- Job: a fixed tube on the vertical axis of a robot's base. Cables pass inside it, and gear grease stays outside.
- Datum: the floor of a recess in the base, 110 mm across and 8 mm deep, with four M4 threads on a 96 mm circle.
- A reducer closes the recess at 8 mm and must bear on the base, not on this part. Its bore is 71 mm. Its face has a 5 mm deep relief from 86 to 106 mm diameter, and an O-ring of 2.5 mm cord in a 1.9 mm groove at 77.5 mm that seals on this part.
- A lip seal for a 65 mm shaft sits from 141 to 149 mm up and turns ±170° at 190°/s.
- A plastic liner of 56.6 mm slides inside. Its 4.5 mm collar rests on the tube's top, below a turning face at 160 mm.
- Quantity: 600 a year.

A lip seal runs on this tube, so it needs a smooth, round and hard steel track. C45 is turned from heavy tube, the track is induction-hardened to at least 45 HRC and then ground, and the piece is blackened.

The track is 65 mm in diameter and 16 mm long, which leaves 6 mm below the seal and 2 mm above it, up to the chamfer that leads the lip on. A seal of this size asks for a chamfer of 15 to 30° that ends at 61 mm. This one is 2 mm deep and 4 mm long, which gives 27° and 61 mm; a plain 1.5 mm at 45° would be too steep and would end at 62 mm. Below the track the body is 66 mm, so only the track is ground, and it clears the reducer's bore by 2.5 mm all round. The 57 mm bore takes the liner and leaves 4 mm of wall under the track. The seal comes down over the liner's collar first, and a collar of 63 mm would stand 1 mm proud of the tube's end all round and catch the lip. The liner's designer is therefore asked for a collar of 60.5 mm, which still rests on a ring 0.75 mm wide.

The flange is 7.9 mm thick in an 8 mm recess. Both sizes must be held to ±0.04 mm, because general tolerances of ±0.2 mm could use up the 0.1 mm between them. The reducer therefore seats on the base, and the O-ring is still squeezed from 2.5 to 2.0 mm. The four screw heads stand in the reducer's relief. At 155 mm overall length, the liner's collar ends 0.5 mm below the turning face.

The part in CadQuery (millimetres):

```python
"""J1 sleeve."""

import cadquery as cq

M4_CLEARANCE = 4.5
BASE_TOP = 224
J1_CARRIER_FACE = BASE_TOP - 5
J1_SEAL_BORE = 65
SEAL_TRACK = 20  # with the chamfer that leads the lip on
LEAD_DEEP, LEAD_LONG = 2, 4  # that chamfer: 27 degrees, down to 61 mm
SLEEVE_BORE = 57
SLEEVE_FLANGE = 110
SLEEVE_SEAT = J1_CARRIER_FACE - 8
SLEEVE_TOP = 366
SLEEVE_BOLTS_PCD = 96

SLEEVE_THICK, SLEEVE_LONG = J1_CARRIER_FACE - SLEEVE_SEAT - 0.1, SLEEVE_TOP - SLEEVE_SEAT

flange_r = SLEEVE_FLANGE / 2 - 0.1
seal_r = J1_SEAL_BORE / 2
bore_r = SLEEVE_BORE / 2

# (radius, z)
outside = [
    (flange_r - 0.5, 0),
    (flange_r, 0.5),
    (flange_r, SLEEVE_THICK - 0.3),
    (flange_r - 0.3, SLEEVE_THICK),
    (seal_r + 0.5, SLEEVE_THICK),
    (seal_r + 0.5, SLEEVE_LONG - SEAL_TRACK),
    (seal_r, SLEEVE_LONG - SEAL_TRACK),
    (seal_r, SLEEVE_LONG - LEAD_LONG),
    (seal_r - LEAD_DEEP, SLEEVE_LONG),
]
inside = [
    (bore_r + 1, 0),
    (bore_r, 1),
    (bore_r, SLEEVE_LONG - 1),
    (bore_r + 1, SLEEVE_LONG),
]

sleeve = (
    cq.Workplane("XZ")
    .polyline(outside + inside[::-1])
    .close()
    .revolve(360, (0, 0, 0), (0, 1, 0))
)

# base screws
screw_holes = (
    cq.Workplane("XY")
    .workplane(offset=-1)
    .polarArray(SLEEVE_BOLTS_PCD / 2, 45, 360, 4)
    .circle(M4_CLEARANCE / 2)
    .extrude(SLEEVE_THICK + 2)
)

result = sleeve.cut(screw_holes)
```
